We need 1,500 piston rods a year for a 6 mm bore air cylinder that drives a guided table.

Take the piston's front face as datum. Behind it the piston has a blind M2 thread, 5.1 mm deep, and the rod must tighten against that face. Ahead of it the rod slides in a plain brass bush, bored to 3 mm and then nickel-plated, and a 3 mm lip seal. Both are fitted over the rod's front end after the piston is in. Further forward, an M2.5 collar must stop with its rear face 24.9 mm from the datum, within a few hundredths, as this sets the table's position. The collar has a conical mouth, 3 mm wide, 30° to the axis. An M2.5 nut locks against it, with its front face at 31.9 mm, and the rod mustn't stand out of it.

The worst pull is 37 N as the load stops. The air is filtered but may be damp.

Damp air and a lip seal call for a corrosion-resistant, smooth rod, so it is stainless 303, turned, threaded, then ground and polished. The shank is 2.96 mm, which leaves 0.04 mm of play in the bush before plating.

The front thread is M2.5, smaller than the shank, so bush and seal can pass over it. The step between them is a 30° cone with two jobs: it leads the seal's lip onto the shank, and it is the seat that stops the collar. A short relief in front of the cone lets the collar run fully home.

At the other end a 4.5 mm long M2 stud pulls the shank's shoulder against the piston, again with a relief at the shoulder. That neck, 1.5 mm across, is the weakest section: 37 N / 1.77 mm² = 21 MPa. The rod is 36.2 mm long, and its tip ends 0.2 mm below the nut's face.

The model, in build123d:

```python
"""Rod 6, built about z: its front tip lies at z = 0, and the piston's front face, the brief's datum, at z = -31.7.

Places whose names end in _X count forward from the front face of the cylinder's body; the piston's face lies at -20 there.
"""

import math
from build123d import *

BORES = (6, 10, 16)


def by_bore(*values):
    """One value for each of the 6, 10 and 16 mm slides."""
    return dict(zip(BORES, values))


STROKE = 10  # from bumper to bumper; their squeeze under air uses the tolerance of 0 to +1
OUT = by_bore(3.7, 2.7, STROKE)
PITCH = {1: 0.25, 1.2: 0.25, 1.4: 0.3, 2: 0.4, 2.5: 0.45, 3: 0.5, 4: 0.7, 5: 0.8}
FINE_BREAK = 0.15  # on edges beside a narrow bearing face
LEAD_ANGLE = 30  # of every step that a seal passes
LEG_T = by_bore(5.5, 7.5, 10)
LEG_GAP = by_bore(3.3, 4.3, 4.3)  # to the body as the rear bumper touches; the air closes it to 3, 4 and 4
RECESS_DEPTH = by_bore(3, 3.5, 4.5)
ROD_M = by_bore(2.5, 3, 5)  # a step under the shank: it clears bush and seal, and leaves the collar a shoulder
NUT_T = by_bore(2.4, 3, 3.5)
COLLAR_T = by_bore(2, 2.5, 3)
FLOAT_ALONG = 0.1
ROD_D = by_bore(3, 4, 6)
ROD_PLAY = by_bore(0.04, 0.04, 0.06)  # in the front cover's bush, before its coat
TIP_SUNK = 0.2  # below the nut's face
STUD_M = by_bore(2, 3, 4)  # into the piston
STUD_L = by_bore(4.5, 5, 7)
PILOT_L = by_bore(0, 3, 3.5)  # of the rod inside the piston
GASKET_D = by_bore(None, 2.5, 4.5)  # O-ring between rod and piston
GASKET_CORD = 1
BUMPER_T = by_bore(2.5, 3, 3)  # as soft as the stroke's tolerance allows, to spare the carriage
BUSH_END_X = by_bore(-11.2, -11, -13)  # inner face of the front cover
GLAND = 1.4  # width of an O-ring's groove, in cords


def lead(step):
    """Length of the lead-in over that step in diameter."""
    return step / 2 / math.tan(math.radians(LEAD_ANGLE))


SLEEVE_L = {b: (LEG_T[b] - RECESS_DEPTH[b] + FLOAT_ALONG) / 2 for b in BORES}
TIP_THREAD = {b: NUT_T[b] - TIP_SUNK + 2 * SLEEVE_L[b] + COLLAR_T[b] - lead(ROD_D[b] - ROD_M[b]) for b in BORES}  # up to the collar's seat
TABLE_X = {b: LEG_GAP[b] + LEG_T[b] + OUT[b] for b in BORES}
NUT_X = {b: TABLE_X[b] - RECESS_DEPTH[b] + NUT_T[b] for b in BORES}
TIP_X = {b: NUT_X[b] - TIP_SUNK for b in BORES}
PISTON_X = {b: BUSH_END_X[b] - BUMPER_T[b] - STROKE + OUT[b] for b in BORES}
ROD_SHOULDER = {b: TIP_X[b] - PISTON_X[b] + PILOT_L[b] for b in BORES}  # from the tip
GASKET_AT = {b: ROD_SHOULDER[b] - PILOT_L[b] / 2 for b in BORES}  # from the tip


def half_section(outline):
    """Half section of a round shape from its outline of (diameter, z), closed along the axis."""
    points = [(d / 2, z) for d, z in outline]
    first = [(0, points[0][1])] if points[0][0] else []
    last = [(0, points[-1][1])] if points[-1][0] else []
    with BuildSketch(Plane.XZ) as half:
        Polygon(*first, *points, *last, align=None)
    return half.sketch


def ring_section(inner, outer, middle, width):
    """Half section of a groove or a flat ring."""
    with BuildSketch(Plane.XZ) as half:
        with Locations(((inner + outer) / 4, middle)):
            Rectangle((outer - inner) / 2, width)
    return half.sketch


def thread_root(m):
    return m - 1.25 * PITCH[m]


def thread_end(m):
    """Outline of the chamfer at the start of an outside thread."""
    return [(thread_root(m), 0), (m, -(m - thread_root(m)) / 2)]


def rod_ends(b):
    """Outlines of the rod's two ends, each from its own tip at z = 0: the front thread and the piston's stud.

    The cone behind the front thread leads the rod seal onto the shank, and is the collar's seat.
    """
    shank = ROD_D[b] - ROD_PLAY[b]
    front = [*thread_end(ROD_M[b]), (ROD_M[b], -TIP_THREAD[b]), (shank, -TIP_THREAD[b] - lead(shank - ROD_M[b]))]
    rear = [*thread_end(STUD_M[b]), (STUD_M[b], -STUD_L[b]), (shank - 2 * FINE_BREAK, -STUD_L[b]), (shank, -STUD_L[b] - FINE_BREAK)]
    return front, rear


def stud_relief(b):
    """Diameter and width of the relief at the stud's shoulder, no deeper than the thread's root."""
    return thread_root(STUD_M[b]), 3.5 * PITCH[STUD_M[b]]


def tip_relief(b):
    """Diameter and width of the relief that lets the collar run up to its seat."""
    return thread_root(ROD_M[b]), 2 * PITCH[ROD_M[b]]


b = 6

front, rear = rod_ends(b)
length = ROD_SHOULDER[b] + STUD_L[b]
with BuildPart() as rod:
    revolve(half_section([*front, *[(d, -length - z) for d, z in reversed(rear)]]), Axis.Z)
    neck, width = tip_relief(b)
    revolve(ring_section(neck, ROD_D[b], width / 2 - TIP_THREAD[b], width), Axis.Z, mode=Mode.SUBTRACT)
    neck, width = stud_relief(b)
    revolve(ring_section(neck, ROD_D[b], -ROD_SHOULDER[b] - width / 2, width), Axis.Z, mode=Mode.SUBTRACT)
    if GASKET_D[b]:
        revolve(ring_section(GASKET_D[b], ROD_D[b], -GASKET_AT[b], GLAND * GASKET_CORD), Axis.Z, mode=Mode.SUBTRACT)

result = rod.part
```
